Two A-section V-belts, 15 mm apart, drive a mower's rotor through this pulley. The driving pulley has a 100 mm pitch diameter and turns at 3,600 rpm; the rotor should run at 3,400. The shaft is 25 mm with an 8 × 7 × 25 mm key, and ends 34 mm from the bearing ring that the pulley seats on; a washer and bolt clamp it from outside. The first belt runs 10 mm from that ring. The torque is 15 N m. When the cutter is released, a pad 22 × 35 mm presses on the rim with 200 N, where the belts have left it. A cover allows 75 mm radius, and 300 are needed a year.

The speed asks for a pitch diameter of 100 × 3,600 / 3,400 = 106 mm, which makes the rim 112 mm. At this size the grooves have a 34° angle; they are 13 mm wide at the rim and 12 mm deep.

A width of 35 mm matches the pad and stands 1 mm past the shaft's end, so the washer clamps the pulley and not the shaft. The grooves leave about 8 mm of rim for the pad, after the edge chamfers. The pressure is 200 / (22 × 8) = 1.1 MPa, and because the pad rubs steel directly I choose C45.

The body stays solid, since webs would add machining. Rim, grooves and bore are turned in one chucking so that the belts run true, and the keyway is broached. The torque loads its side with 1,200 / (3 × 17) = 24 MPa. The finish is a thin blackening, which leaves the fits alone.

The part in OpenSCAD (millimetres):

```openscad
// Rotor pulley.

$fn = 192;

KEY_8 = [8, 7];  // width, height
KEY_DEPTH = 4;
BELT_W = 13;
BELT_PITCH = 15;
GROOVE_ANGLE = 34;
GROOVE_DEPTH = 12;
ROTOR_PULLEY_R = 56;
PULLEY_W = 35;
GROOVES = [10, 10 + BELT_PITCH];

bore = 25;
key = KEY_8;
chamfer = 0.5;
eps = 0.01;

function keyway_top(key, bore) = bore / 2 + key[1] - KEY_DEPTH + 0.3;

module keyway(key, bore) {
    translate([0, -key[0] / 2])
        square([keyway_top(key, bore), key[0]]);
}

function groove(radius, middle, depth = GROOVE_DEPTH) =
    let (floor_half = BELT_W / 2 - depth * tan(GROOVE_ANGLE / 2))
    [
        [radius, middle - BELT_W / 2],
        [radius - depth, middle - floor_half],
        [radius - depth, middle + floor_half],
        [radius, middle + BELT_W / 2]
    ];

function pulley_outside(radius, grooves = GROOVES, width = PULLEY_W) = [
    [radius - chamfer, 0],
    [radius, chamfer],
    for (middle = grooves) each groove(radius, middle),
    [radius, width - chamfer],
    [radius - chamfer, width]
];

function bored(outside, bore, width = PULLEY_W) = concat(outside, [
    [bore / 2 + chamfer, width],
    [bore / 2, width - chamfer],
    [bore / 2, chamfer],
    [bore / 2 + chamfer, 0]
]);

difference() {
    rotate_extrude()
        polygon(bored(pulley_outside(ROTOR_PULLEY_R), bore));
    translate([0, 0, -eps])
        linear_extrude(PULLEY_W + 2 * eps)
            keyway(key, bore);
}
```
